Wiring and a feed drive lie under the deck of a benchtop seam welder head. The skirt closes this room all round and carries the head's sockets. Datum: top of the floor plate, middle of the deck's front edge; x right, y back.

- The deck above is 406 x 559 mm, 72.5 mm over the floor. The skirt mustn't stand out beyond it.
- Four posts, 18 mm across, stand inside at x ±188, y 15 and 544 mm. They carry the weight.
- On the left side, all 42.5 mm up: a motor socket at y 404 (35 mm barrel, M3 screws on a 36.5 mm square), a signal socket at y 454.5 (24 mm barrel, 28.6 mm square) and an M12 gas fitting at y 502.
- Cleats welded to its inner face join it to deck and floor. They are 14 mm wide; in the rear one stands on the floor at x 0 and two hang under the deck at x ±60 mm.
- It takes only the push of plugs and hands, and is wiped with alcohol.
- 30 are needed a year.

With the weight on the posts, the skirt only has to enclose and to hold sockets. Sheet of 1.5 mm is enough, and 5052-H32 bends and welds well. It is one laser-cut strip, bent at four corners, butt welded in the rear at x 30 mm, clear of the cleats, and powder coated.

Outside it measures 399.4 x 552.4 mm, so the deck overhangs it by 3.3 mm all round. Its height is 72 mm, 0.5 mm less than the room between floor and deck. The posts fill the full 72.5 mm, and powder on both edges adds up to 0.2 mm, so a skirt as high as the posts would take weight off them. At 72 mm it stays at least 0.3 mm shorter than they are, powder included. The cleats under the deck are welded flush with the skirt's top edge, or they would take the weight instead; their screws draw up the small gap.

The posts decide the corners. An inside radius of 12 mm passes them with about 0.45 mm to spare; 14 mm would touch them.

The socket holes are 36 and 25 mm, 1 mm over the barrels, with 3.4 mm holes for the M3 screws. The gas fitting has a 12.5 mm hole. All are in the flat left side and are cut before bending.

The model, in FreeCAD, lacks the cleats:

```python
"""Skirt. The origin lies on top of the floor plate in the middle of the deck, 279.5 mm behind the brief's datum.

DECK_Z, UNDER_Z, SKIRT_Z and PORT_Z are heights over the bench; the floor plate's top is at SKIRT_Z.
"""

import FreeCAD as App
import Part
from FreeCAD import Vector

DECK_W = 406
DECK_D = 559
DECK_T = 10
DECK_Z = 96
UNDER_Z = DECK_Z - DECK_T
FOOT_H = 12
THIN = 1.5
SKIRT_INSET, SKIRT_R = 3.3, 13.5
SKIRT_X, SKIRT_Z = DECK_W / 2 - SKIRT_INSET, FOOT_H + THIN
SKIRT_PLAY = 0.5  # under the deck, so that the posts carry the weight; the upper cleats are welded flush with the lowered edge
PORT_Z, GAS_Y, GAS_HOLE = 56, 502, 12.5
SOCKETS = {"Motor": (404, 35, 36.5), "Signal": (454.5, 24, 28.6)}  # y, barrel, hole pitch: circular plastic connectors, shells 23 and 17
CLEAR = {3: 3.4, 4: 4.5, 5: 5.5, 6: 6.6, 8: 9}
X = Vector(1, 0, 0)


def grid(across, along, at=(0, 0)):
    return [(at[0] + i * across / 2, at[1] + k * along / 2) for i in (-1, 1) for k in (-1, 1)]


SOCKET_HOLES = [place for y, _, pitch in SOCKETS.values() for place in grid(pitch, pitch, (y, PORT_Z))]


def rounded_box(width, depth, height, r):
    """A box centred on the z axis, standing on z = 0, with its upright edges rounded."""
    box = Part.makeBox(width, depth, height, Vector(-width / 2, -depth / 2, 0))
    upright = [e for e in box.Edges if e.BoundBox.ZLength > height / 2]
    return box.makeFillet(r, upright)


def drill(places, way, d, deep):
    return [Part.makeCylinder(d / 2, deep, p, way) for p in places]


width, depth, height = 2 * SKIRT_X, DECK_D - 2 * SKIRT_INSET, UNDER_Z - SKIRT_Z - SKIRT_PLAY
skirt = rounded_box(width, depth, height, SKIRT_R)
skirt = skirt.cut(rounded_box(width - 2 * THIN, depth - 2 * THIN, height, SKIRT_R - THIN))

holes = []
for y, d in [(GAS_Y, GAS_HOLE), *[(y, barrel + 1) for y, barrel, _ in SOCKETS.values()]]:
    holes += drill([Vector(-SKIRT_X, y - DECK_D / 2, PORT_Z - SKIRT_Z)], X, d, THIN)
holes += drill([Vector(-SKIRT_X, y - DECK_D / 2, z - SKIRT_Z) for y, z in SOCKET_HOLES], X, CLEAR[3], THIN)
skirt = skirt.cut(holes)

result = skirt
Part.show(result)
```
